- Bottom plate of a 110 kg indoor robot; 50 a year. At least 18 kg is wanted here for stability.
- Datum, mm: top face, 46 above ground; x from centre, y rearward from the ankle.
- Leg feet: M8 from below, x ±77.5, y −86/−56/−26/4; 6 mm dowels, x 77.5, y −71/−11. Moment 130 N m.
- Wheel mounts: M6, x ±166/±186, y −236/−200.
- Ballast: M8, x ±130, y −90/−30. Castor stack: M8, x ±40, y 58/98.
- Castors sweep radius 41 about (±100, 97), (0, 157).
- Battery: M5, x ±76, y −215/−165.
- Rim, 2.9 mm tapping screws from below: (±190, −170), (±188, −122), (±183, −60), (±151, 55), (±61, 163).
- Skirt: M3, (±202, −140), (±176, 28), (±42, 185); inside, half-ellipse 211 x 330 about y −130.
- Electronics: M3, x 93/147, y −242/−152; from below, x −142/−98, y −219/−169.
- Nose: M4 in front edge y −248, x ±72, 7 down.
- Drain: (0, 29).

The plate has to be heavy, flat and full of threads, so it is 20 mm mild steel. It weighs about 22 kg. Aluminium of the same size would weigh a third, and the difference would have to be added again as ballast.

Strength does not set the thickness. The leg's 130 N m on the narrowest section through its bolts, about 355 wide and 20 thick, gives about 5.5 MPa.

Laser cutting gives the outline, which stays 0.5 inside the skirt. The three castor cut-outs have a radius of 44, 3 more than the castors sweep, and open to the edge. Drilling, reaming and tapping follow. Two pairs of 9 mm holes take the clamps for that.

Screws from below sink 8 deep, so an M8 head lies flush and keeps 12 of steel under it. The plate's own M8 threads are blind, 14 deep, and leave the underside closed. The drain hole is 20 wide.

The model, in CadQuery:

```python
"""Floor plate."""

import math
import cadquery as cq

WHEEL_Y = -218
PITCH = {2: 0.4, 2.5: 0.45, 3: 0.5, 4: 0.7, 5: 0.8, 6: 1, 8: 1.25, 12: 1.75}
CLEAR = {2: 2.4, 2.5: 2.9, 3: 3.4, 4: 4.5, 5: 5.5, 6: 6.6, 8: 9}
SINK = {3: 6.5, 5: 10, 8: 15}  # counterbores
DOWEL_FREE = 0.02
BASE_HALF = 216
BASE_BEND = -130
BASE_TAIL = 205
FLOOR_Z, FLOOR_T, FLOOR_FRONT, FLOOR_SINK = 46, 20, -248, 8  # the floor plate's top, and its counterbores from below
CASTORS = {"left": (100, 97), "tail": (0, 157), "right": (-100, 97)}
CASTOR_ROOM = 44
CASTOR_MOUTH = 64
TAIL_Y = 78
TAIL_BOLTS = [(x, y) for x in (-40, 40) for y in (-20, 20)]
BATTERY_Y = -104
BATTERY_BOLTS = [(x, y) for x in (-76, 76) for y in (-111, -61)]
BALLAST_X = 130
BALLAST_Y = -60
BALLAST_BOLTS = [(0, -30), (0, 30)]
POWER_BOARD_AT = (120, -197)
UNIT_HOLES = [(x, y) for x in (-27, 27) for y in (-45, 45)]
SMALL_HOLES = [(0, -22), (0, 22)]
FLOOR_UNITS = {"Converter 12 V": (-120, -219), "Brake chopper": (-120, -169)}
MOUNT_X = 208
MOUNT_BOLTS = [(x, y) for x in (-42, -22) for y in (-18, 18)]
CHEEK_BOLTS = (-86, -56, -26, 4)
CHEEK_DOWELS = (-71, -11)
DRAIN_Y = 29
RIM_POSTS = {"front": [(190, -170), (188, -122)], "rear": [(183, -60), (151, 55), (61, 163)]}
BUMPER_SCREWS = [(202, -140), (176, 28), (42, 185)]
NOSE_SCREWS = [(x, 39) for x in (-72, 72)]
CLAMP_HOLES = [(40, -222), (160, -2)]  # by which the floor plate is held for machining
FORK_X = 70
CHEEK_T = 15


def drill(body, plane, spots, d, depth):
    """Holes that run from the plane against its normal."""
    return body.copyWorkplane(plane).pushPoints(spots).hole(d, depth)


def tap(body, plane, spots, m, depth):
    """Blind threads, drilled three pitches deeper."""
    body = drill(body, plane, spots, m, depth)
    return drill(body, plane, spots, round(m - PITCH[m] + 0.01, 1), depth + 3 * PITCH[m])


def plan(inset, front=-330):
    """The base's outline from above."""
    half = BASE_HALF - inset
    return (
        cq.Workplane("XY")
        .moveTo(half, BASE_BEND)
        .ellipseArc(half, BASE_TAIL - BASE_BEND - inset, 0, 180)
        .lineTo(-half, front)
        .lineTo(half, front)
        .close()
    )


def paired(spots, x=0, y=0):
    """Spots about (x, y), and their mirror images on the right."""
    return [(side * (x + dx), y + dy) for side in (1, -1) for dx, dy in spots]


def outward(x, y):
    """Square to the base's outline, near a place."""
    return cq.Vector(x / BASE_HALF ** 2, max(y - BASE_BEND, 0) / (BASE_TAIL - BASE_BEND) ** 2).normalized()


def floor_holes():
    """The floor plate's holes for screws from below, by their thread."""
    return {8: paired([(0, y) for y in CHEEK_BOLTS], FORK_X + CHEEK_T / 2),
            3: paired(RIM_POSTS["front"] + RIM_POSTS["rear"]) + floor_unit_spots()}


def floor_unit_spots():
    return [(x + along, y) for x, y in FLOOR_UNITS.values() for _, along in SMALL_HOLES]


top = cq.Workplane("XY")
part = plan(5.5, FLOOR_FRONT).extrude(-FLOOR_T)

for x, y in CASTORS.values():
    way = outward(x, y)
    middle = (x + way.x * CASTOR_ROOM / 2, y + way.y * CASTOR_ROOM / 2)
    room = top.pushPoints([(x, y)]).circle(CASTOR_ROOM).extrude(-FLOOR_T)
    # A slot with round ends opens the castor's cut-out to the edge.
    mouth = (
        cq.Workplane("XY")
        .pushPoints([middle])
        .slot2D(CASTOR_ROOM + CASTOR_MOUTH, CASTOR_MOUTH, math.degrees(math.atan2(way.y, way.x)))
        .extrude(-FLOOR_T)
    )
    part = part.cut(room).cut(mouth)
    top = cq.Workplane("XY")

for spots, d in ((paired(CLAMP_HOLES), CLEAR[8]), ([(0, DRAIN_Y)], 20), ([(FORK_X + CHEEK_T / 2, y) for y in CHEEK_DOWELS], 6 + DOWEL_FREE)):
    part = drill(part, top, spots, d, FLOOR_T)
for m, spots in floor_holes().items():
    part = drill(part, top, spots, CLEAR[m], FLOOR_T)
    part = drill(part, cq.Workplane("XY", origin=(0, 0, FLOOR_SINK - FLOOR_T)), spots, SINK[m], FLOOR_SINK)

part = tap(part, top, paired(BALLAST_BOLTS, BALLAST_X, BALLAST_Y) + [(x, TAIL_Y + y) for x, y in TAIL_BOLTS], 8, 14)
part = tap(part, top, paired(MOUNT_BOLTS, MOUNT_X, WHEEL_Y), 6, 12)
part = tap(part, cq.Workplane("XY", origin=(0, BATTERY_Y, 0)), BATTERY_BOLTS, 5, 11)
part = tap(part, top, paired(BUMPER_SCREWS) + paired(UNIT_HOLES, *POWER_BOARD_AT)[:4], 3, 7)
part = tap(part, cq.Workplane("XZ", origin=(0, FLOOR_FRONT, -FLOOR_Z)), NOSE_SCREWS, 4, 10)

result = part
```
